- Supports a perforated steel table plate across its width, between two side members of a welded frame.
- Datum: the middle of the member's top face.
- Side members: inner faces 487 mm to each side, 70 mm high, tops level with the datum. The joint to them is permanent. On one of the three, a lengthwise member of the same height also butts against the middle of one side.
- The plate lies 2 mm above, on shims. Two M8 screws come down from it at ±300 mm and must find threads here.
- Clamping bolts pass down through 16 mm holes in the plate. The nearest rows are centred 25 mm to each side of the datum, 50 mm apart along it, and must stay usable.
- A deck closes the space 70 mm below the datum.
- Worst load: 5,000 N at mid-span.
- Hot spatter and grinding dust.
- 150 a year.

Between two rows of holes there are 50 - 16 = 34 mm of free width. A 25 mm wide tube leaves 4.5 mm beside each clamping bolt. The height is the full 70 mm, since depth gives the most stiffness for the metal.

Mid-span load gives 5,000 x 974 / 4 = 1,218 N·m. The 70 x 25 x 4 mm section has about 10.1 cm³, so the stress is 121 MPa, half the yield of S235. The screw holes are 300 mm out, where the moment is down to 38%.

The tube is sawn square to 974 mm and welded between the side members. A 4 mm wall is too thin for a good M8 thread, so two 11 mm holes with countersinks take blind rivet nuts, whose heads stay below the shims. Sawing and drilling need no fixtures beyond a stop.

The part in CadQuery (millimetres):

```python
"""Cross tube. Reinforces the plate between two rows of its holes.

It lies along y. The origin is the tube's centre, 35 mm below the middle of its top face.
"""

import cadquery as cq

RIVET_NUT = {6: (9, 14), 8: (11, 16)}  # hole and length; the countersunk head is 3 wider than the hole
TUBE_W, TUBE_H, TUBE_WALL = 25, 70, 4  # a clamping bolt passes each tube by 4 or more
FRAME_X = 512
PLATE_SCREW_X = 300


def pair(pitch, middle=0):
    return (middle - pitch / 2, middle + pitch / 2)


def rivet_holes(body, points, screw):
    """Holes for countersunk rivet nuts in a wall of the table frame."""
    d = RIVET_NUT[screw][0]
    return (
        body.faces(">Z")
        .workplane(origin=(0, 0, TUBE_H / 2))
        .pushPoints(points)
        .cskHole(d, d + 3, 90, depth=TUBE_WALL)
    )


def frame_tube(length):
    """A length of the table frame's tube, along y, with its outer side at +x."""
    bore = (
        cq.Workplane("XY")
        .box(TUBE_W - 2 * TUBE_WALL, length, TUBE_H - 2 * TUBE_WALL)
        .edges("|Y")
        .fillet(1)
    )
    return (
        cq.Workplane("XY")
        .box(TUBE_W, length, TUBE_H)
        .edges("|Y")
        .fillet(TUBE_WALL + 1)
        .cut(bore)
    )


tube = frame_tube(2 * (FRAME_X - TUBE_W))
tube = rivet_holes(tube, [(0, y) for y in pair(2 * PLATE_SCREW_X)], 8)

result = tube
```
